Under a drone's 2.5 mm laminate deck, something must spread the landing loads of two legs into the frame. Sixty are needed a year.

From the craft's centre, x forward and y to each side, in mm: each leg's foot is centred on (-72, 55), with four M4 threads 34 mm apart along x and 28 along y; a 2 mm engine bearer is clamped in between. Strong points above the deck take M4 screws at (-67, 92), (-89, 111) and (-23, 62). Two M4 safety screws for the payload hang at (55, 39). A heat sink fills x from -36 to 14 and y up to 53, at the same level. In a 3 g landing each leg pushes up with 330 N and twists its foot by 34 N m outward and 24 N m fore and aft.

The two outward moments oppose each other, so the shortest way is to tie the legs together across the craft. I use a flat 4 mm plate of 7075, cut by laser, then tumbled and anodised.

Between the legs it is a bridge 66 mm wide. At the legs' inner screw holes 59 mm are left, with a section modulus of 59 x 4² / 6 = 157 mm³, so 34 N m gives 216 MPa, well under this alloy's yield of about 500. The same strip in 2.5 mm laminate would see about 550 MPa and break, which is why the deck needs help.

The fore-and-aft moment needs holding points apart in x. Rear wings reach the strong points at -67 and -89, and front strips those at -23. The strips run on past the heat sink as narrow toes to the payload's safety screws, so that these hang from metal too. All outline corners are rounded by 6 mm. Each leg's foot has a 24 mm hole at its centre.

The model, in CadQuery:

```python
"""Leg yoke. Ties legs and engine bearers to the rear sockets and to two spacers, so that they bear on the frame's whole depth; its toes reach past the heat sink to the payload's safety screws."""

import math
import cadquery as cq

DIAGONAL = 1249
HALF = DIAGONAL / 2 / math.sqrt(2)
ARM_Z = 322
FRONT_TUBE, REAR_TUBE = 370, 445
FRONT_ANGLE, REAR_ANGLE = 64, 139
ARMS = [("front left", 1, 1, FRONT_ANGLE, FRONT_TUBE, -1), ("front right", 1, -1, -FRONT_ANGLE, FRONT_TUBE, 1),
        ("rear right", -1, -1, -REAR_ANGLE, REAR_TUBE, -1), ("rear left", -1, 1, REAR_ANGLE, REAR_TUBE, 1)]
COLLAR_X = -65
COLLAR_END = 3
SLEEVE_END = 2.5
SOCKET_SCREWS = [(x, y) for x in (3, 33) for y in (18, -18)]
LEG_SPACERS = [(-23, 62), (-23, -62)]
LEG_X = -72
LEG_Y = 55
YOKE_T, YOKE_OUTLINE = 4, [(-44, 28), (-40, 55), (20, 55), (48, 38), (48, 28), (62, 28), (62, 46), (24, 69), (-14, 69), (-42, 80), (-90, 122), (-100, 111), (-110, 86), (-110, 30)]
BRACKET_WAY = 24
BRACKET_SCREWS = (34, 28)
PAYLOAD_X = 55
CATCH_Y = 39


def grid(width, height, at=(0, 0)):
    return [(at[0] + a * width / 2, at[1] + b * height / 2) for a in (1, -1) for b in (1, -1)]


def both_sides(half):
    """The closed outline of which half is the left side, from the bridge's front edge round the toe to its rear edge."""
    return [*half, *((x, -y) for x, y in half[::-1])]


def plan_of(place, x=0.0, y=0.0):
    return (place * cq.Location((x, y, 0))).toTuple()[0][:2]


MOUNTS = [cq.Location((a * HALF, b * HALF, ARM_Z), (0, 0, 1), heading) for _, a, b, heading, *_ in ARMS]
SOCKETS = [mount * cq.Location((COLLAR_X - COLLAR_END - arm[4] - SLEEVE_END, 0, 0)) for mount, arm in zip(MOUNTS, ARMS)]
SOCKET_HOLES = [plan_of(socket, x, y) for socket in SOCKETS for x, y in SOCKET_SCREWS]
LEG_HOLES = [p for s in (1, -1) for p in grid(*BRACKET_SCREWS, (LEG_X, s * LEG_Y))]
YOKE_TOES = [(PAYLOAD_X, s * CATCH_Y) for s in (1, -1)]
YOKE_HOLES = sorted(SOCKET_HOLES, key=lambda hole: math.dist(hole, (LEG_X, 0)))[:4]  # under the rear sockets

yoke = (
    cq.Workplane("XY")
    .polyline(both_sides(YOKE_OUTLINE))
    .close()
    .extrude(YOKE_T)
    .clean()
    .edges("|Z")
    .fillet(6)
    .faces(">Z")
    .workplane(origin=(0, 0, 0))
    .pushPoints([(LEG_X, LEG_Y), (LEG_X, -LEG_Y)])
    .hole(BRACKET_WAY)
    .pushPoints(LEG_HOLES + LEG_SPACERS + YOKE_HOLES + YOKE_TOES)
    .hole(4.5)
)

result = yoke
```
